Under the side overhang of a cart's 10 mm steel deck, supports are needed every 550 mm, 500 of them a year. Each fills the space between a beam's wall, whose outer face is 706 from the cart's middle and 440 deep, and an edge bar, whose inner face is at 982 and which is 120 deep; both depths count from the deck's underside. Long corner welds run along the deck at the wall and at the bar, and must pass unbroken. The worst load is one foot of a machine, 24.5 kN, centred 900 from the middle and right over the support.

This is a short cantilever, so it should be deep at the beam and may be shallow at the edge. The foot acts 194 mm from the wall and bends it with 24.5 x 0.194 = 4.8 kN m.

I cut it by laser from 10 mm S235. Its lower edge starts 378 below the deck at the wall and rises straight to 114 at the edge bar. Along the wall 363 mm is left for the weld; as a plain section that gives 220,000 mm³ and 22 MPa. The low stress costs little steel, and the long weld spreads the load down the wall.

The two upper corners are cut off by 15 mm, so the long deck welds run through. At the outer end the piece stops 6 mm above the bar's lower edge.

The part in OpenSCAD (millimetres):

```openscad
// Rib.

$fn = 96;

PLATE = 10;
TIP_DEEP = 114;
END_DEEP = 378;
OUTER_X = 706;
SKIRT_X = 982;
SNIPE = 15;

// Where a rib meets skirt, deck and beam.
rib_top = [
    [SKIRT_X, -SNIPE],
    [SKIRT_X - SNIPE, 0],
    [OUTER_X + SNIPE, 0],
    [OUTER_X, -SNIPE]
];

module rib() {
    linear_extrude(height = PLATE)
        polygon(concat([[OUTER_X, -END_DEEP], [SKIRT_X, -TIP_DEEP]], rib_top));
}

rib();
```
